The inlet fitting of a cold trap must stay hot, or the sample condenses before it gets there. Heat is available from a valve block at 220 °C. Design the piece that takes it across.

Datum: the front lower edge of the valve block's right side, with x to the right, y back and z up. That side is 24 mm deep and has M4 threads at y 6 and 18, z 8. The fitting stands vertically at x 12, y 30. It has an M8 thread, a 13 mm hexagon that bears from below, and a nut on top.

A 3 mm hot shield also needs support and heat at its far end. Its inner face is at y -29, and countersunk M3 screws come through it at x 4 and 12, z 8. Insulation begins at x 28 and at y 42. Loads are only those of tightening the fitting. We need 200.

Two things to heat lie on opposite sides of one source, so a straight bar does the job. It is 6061 for conduction, milled to 20 x 67 x 16 mm, and runs from the shield at y -29 to y 38. It lies flat against the valve block over that block's full 24 mm depth, a contact of about 350 mm² after the screw holes, and two M4 screws through its width pull the faces together.

The fitting passes through an 8.1 mm hole. Its 13 mm hexagon measures 15 mm over the corners; the 20 mm width and the end at y 38 keep it wholly on metal. That gives a full seat for the heat, and about 4 mm of wall round the hole.

The front end has two M3 threads, 8 mm deep, for the shield. The bar stays uncoated, and it keeps clear of the insulation.

The model, in build123d:

```python
"""Trap block. Carries the valve block's heat to the trap's inlet, and to the far end of the shroud."""

from build123d import *

UP = (0, 0, 1)
FORE = (0, -1, 0)
EAST = (1, 0, 0)
HOME = Location()
CORNER, FOOT = (Align.MIN,) * 3, (Align.CENTER, Align.CENTER, Align.MIN)
CUT = Mode.SUBTRACT
PITCH = {3: 0.5, 4: 0.7, 5: 0.8, 6: 1}  # ISO metric coarse
CLEAR = {3: 3.4, 4: 4.5, 5: 5.5, 6: 6.6}  # ISO 273 medium


def facing(way, *points, x=None):
    """A place at each point, with its z along way: a screw there has its head on that side."""
    return [Location(Plane(p, x_dir=x or ((0, 1, 0) if abs(way[0]) == 1 else (1, 0, 0)), z_dir=way)) for p in points]


def on(place, *points, way=UP):
    """The same for points given in a piece's own coordinates."""
    return [place * p for p in facing(way, *points)]


def raised(places, height):
    return [p * Pos(0, 0, height) for p in places]


VALVE_X = -18
BLOCK_Y = 20
BLOCK_Z = 358
BLOCK = (60, 24, 72)
SHROUD_T = 3
SHROUD_FRONT = -9
TRAP_X = 24
TRAP_Y = 50
TRAP_BLOCK = (20, 38, 16)
TRAP_BLOCK_HOLES = (6, 18)
TRAP_BLOCK_AT, TRAP_UNION_AT = Pos(VALVE_X + BLOCK[0] / 2, BLOCK_Y, BLOCK_Z), Pos(TRAP_X, TRAP_Y, BLOCK_Z)
TRAP_BLOCK_SCREWS = on(TRAP_BLOCK_AT, *[(TRAP_BLOCK[0], y, TRAP_BLOCK[2] / 2) for y in TRAP_BLOCK_HOLES], way=EAST)
SHROUD_FRONT_SCREWS = on(TRAP_BLOCK_AT, *[(x, SHROUD_FRONT - SHROUD_T - BLOCK_Y, TRAP_BLOCK[2] / 2) for x in (4, 12)], way=FORE)


def block(x0, x1, y0, y1, z0, z1, mode=Mode.ADD):
    with Locations((min(x0, x1), min(y0, y1), min(z0, z1))):
        Box(abs(x1 - x0), abs(y1 - y0), abs(z1 - z0), align=CORNER, mode=mode)


def boss(d, z0, z1, places=(HOME,), mode=Mode.ADD):
    with Locations(*[(p if isinstance(p, Location) else Pos(*p)) * Pos(0, 0, z0) for p in places]):
        Cylinder(d / 2, z1 - z0, align=FOOT, mode=mode)


def drill(places, d, depth, at=HOME, skip=0):
    """A hole under each place, beginning skip below it, in the piece that stands at at."""
    boss(d, -skip - depth, -skip, [at.inverse() * p for p in places], CUT)


def tap(places, d, depth, at=HOME, skip=0):
    """A blind thread, drilled three pitches deeper."""
    drill(places, d, depth, at, skip)
    drill(places, d - PITCH[d], depth + 3 * PITCH[d], at, skip)


w, t, h = TRAP_BLOCK
with BuildPart() as p:
    block(0, w, SHROUD_FRONT - BLOCK_Y, t, 0, h)
    drill(raised([TRAP_UNION_AT], h), 8.1, h, TRAP_BLOCK_AT)
    drill(TRAP_BLOCK_SCREWS, CLEAR[4], w, TRAP_BLOCK_AT)
    tap(SHROUD_FRONT_SCREWS, 3, 8, TRAP_BLOCK_AT, SHROUD_T)

result = p.part
```
